- Closes the rear of a gripper's air cylinder; 2,000 a year.
- Measured inward from the inner face of the retaining circlip (DIN 472, 65 x 2.5), against which the air pushes this part.
- Seat: 65 mm bore, ending 5.5 in at a step, where the bore narrows to 64.2.
- The piston comes back to 6.0.
- O-ring: 62 x 1.5, sealing on the 65 mm bore.
- Pressure up to 0.6 MPa, rising and falling once a second.
- Dealers take it out to renew seals. They have circlip pliers and throttled air, and may refit it without instructions.

The air pushes with 0.6 x 3,318 = 2.0 kN on the circlip. A disc 5.3 thick, held at its rim, sees about 1.24 x 0.6 x (32.5 / 5.3)² = 28 MPa at its centre, so plain 6061-T6 is ample. It is turned from bar and hard anodised.

The 5.3 leaves 0.2 of end play in the 5.5 space, so the circlip can spring in, and 0.7 to the piston.

The rim is 64.88 across. Its groove is 2 wide and 62.6 at the floor, which squeezes the 1.5 mm cord to 1.2. The step is only 0.4 wide, so the rim's edges are broken by just 0.1; a normal chamfer would leave little to rest on.

The groove is in the middle and both faces are alike, so the cap cannot go in the wrong way round. Air is to lift it out (to be tested), so it has no puller holes. But a throttle only slows the air: if the O-ring sticks, the pressure can climb to 0.6 MPa, and 2.0 kN then shoots the loose cap out. Dealers may have no instructions at hand, so the warning is laser-marked on both faces, within 50 across, where the circlip leaves it in sight: "CAP CAN SHOOT OUT. Blow out only with this face down, 10 mm above a padded bench, hands clear." A gap of 10 lets the 5.3 thick cap come free, and the pad catches it.

CAD program (build123d, mm):

```python
"""Cap. Origin: the middle of the outer face. Both faces are alike, so it goes in either way round."""

from build123d import *

SEAT_D = 65
CAP_D, CAP_T, CAP_EDGE = SEAT_D - 0.12, 5.3, 0.1  # 0.2 of end play lets the circlip in; the air holds the cap against it
CAP_GROOVE_D = 62.6
CORD_GROOVE_W = 2

rim, root = CAP_D / 2, CAP_GROOVE_D / 2
low, high = (CAP_T - CORD_GROOVE_W) / 2, (CAP_T + CORD_GROOVE_W) / 2
with BuildPart() as cap:
    with BuildSketch(Plane.XZ):
        Polygon((0, 0), (rim - CAP_EDGE, 0), (rim, CAP_EDGE), (rim, low), (root, low), (root, high), (rim, high),
                (rim, CAP_T - CAP_EDGE), (rim - CAP_EDGE, CAP_T), (0, CAP_T), align=None)
    revolve(axis=Axis.Z)

# Laser-marked on both faces, within 50 across: "CAP CAN SHOOT OUT. Blow out only with this face down, 10 mm above a padded bench, hands clear."
result = cap.part
```
